Cover the open back of a robot's elbow casting; 25 a year, in the arm's colour.

Datum: x back from the casting's rear face, y up from the elbow joint's axis, z across from the middle. The rear face is flat from y = −5 to 96 and z = −41 to 41, where its edges are rounded, and is open from y = 21 to 92.5 between side walls 4.5 mm thick. In each side wall are two countersunk M3 holes at x = −6, y = 31 and 83; the walls' inner faces are at z = ±37.5, as cast.

A motor's end, 28 mm square and centred on y = 75, z = 19, lies at x = −11, and its leads loop back almost to the rear face. The elbow swings between two cheeks at z = ±43. With the arm straight, a wall comes to x = 30. The cover must survive knocks and come off with a hex key.

The shape is a rounded shell with tongues that reach inside the casting. At 25 a year that suits sintered PA12, which needs no mould and is tough enough for knocks.

Outside, the shell keeps to z = ±42, 1 mm inside the cheeks, which leaves room for its screws to spread it a little. Its back is at x = 25, short of the wall at 30. A 3 mm wall leaves room inside to x = 22, clear of the leads. The shell runs from y = 12 to 97, round the opening, and passes the rear face's rounded edges by 1 to 2 mm. Its foot slopes, and its free edges are rounded by 5 mm, which thins the wall there to about 2 mm.

The screws come in from the sides, so four tongues, 10 mm wide and 6.5 mm thick, reach 10 mm into the casting and lie 0.5 mm inside its walls. Threads cut in nylon would wear with each service, so each tongue has a 4 mm hole for a heat-set M3 brass insert.

That gives the tongues 1 mm of play in all. Cast walls 75 mm apart can stand 0.5 mm too close, and sintering can add 0.3 mm across the tongues, so with 0.2 mm a side the cover might not go in. The screws draw the tongues out to the walls, and the shell gives. Its sides move out by 0.5 mm at most, or by 0.75 mm where the walls stand 0.5 mm too far apart, and still pass the cheeks by 0.25 mm.

CAD program (CadQuery, mm):

```python
"""Elbow cover. The origin lies on the elbow joint's axis, so x is 52 more here than in the brief."""

import cadquery as cq

SIDES = (-1, 1)

INSERT = (3, 4, 6)  # heat-set: thread, hole and length; its knurl is wider than the hole
ELBOW_OFFSET = 50
FORK = 43
FORK_PLAY = 1
JOINT_HALF = FORK - FORK_PLAY
ELBOW_BACK = 52
ELBOW_TAIL = 77
LINK_HALF = 47
ELBOW_COVER_SCREWS = [(46, 31), (46, 83)]
ELBOW_WALL = 4.5
TONGUE_PLAY = 0.5  # on each side, since the casting's walls are left as cast; the screws draw the tongues out to them


def block(x, y, z):
    """A block between limits."""
    return (
        cq.Workplane("XY", origin=(min(x), min(y), min(z)))
        .box(abs(x[1] - x[0]), abs(y[1] - y[0]), abs(z[1] - z[0]), centered=False)
    )


def prism(points, half):
    """A prism from -half to half through points (x, y), or (x, y, r) for a rounded corner."""
    body = (
        cq.Workplane("XY", origin=(0, 0, -half))
        .polyline([p[:2] for p in points])
        .close()
        .extrude(2 * half)
    )
    for x, y, r in (p for p in points if len(p) > 2):
        body = body.edges(cq.selectors.NearestToPointSelector((x, y, 0))).fillet(r)
    return body


ELBOW_TOP = ELBOW_OFFSET + LINK_HALF
ELBOW_INSIDE = JOINT_HALF - ELBOW_WALL


def make_elbow_cover():
    def profile(inset, past):
        tail = ELBOW_TAIL - inset
        return [
            (ELBOW_BACK - past, 12 + 1.4 * inset),
            (ELBOW_BACK + 5, 14 + 1.4 * inset, 8),
            (tail, 36 + inset / 2, 14),
            (tail, 74 - inset / 2, 20),
            (ELBOW_BACK + 11 - inset / 2, ELBOW_TOP - inset, 10),
            (ELBOW_BACK - past, ELBOW_TOP - inset),
        ]

    cover = prism(profile(0, 0), JOINT_HALF).faces("|Z").edges("not <X").fillet(5)
    cover = cover.cut(prism(profile(3, 1), JOINT_HALF - 3))
    for side in SIDES:
        for x, y in ELBOW_COVER_SCREWS:
            cover = cover.union(
                block((x - 4, ELBOW_BACK + 7), (y - 5, y + 5), (side * (ELBOW_INSIDE - 7), side * (ELBOW_INSIDE - TONGUE_PLAY)))
            ).union(
                block((ELBOW_BACK + 0.5, ELBOW_BACK + 7), (y - 5, y + 5), (side * (ELBOW_INSIDE - 1), side * (JOINT_HALF - 2)))
            )
        cover = cover.cut(
            cq.Workplane("XY", origin=(0, 0, side * ELBOW_INSIDE))
            .pushPoints(ELBOW_COVER_SCREWS)
            .circle(INSERT[1] / 2)
            .extrude(-side * 7)
        )
    return cover


result = make_elbow_cover()
```
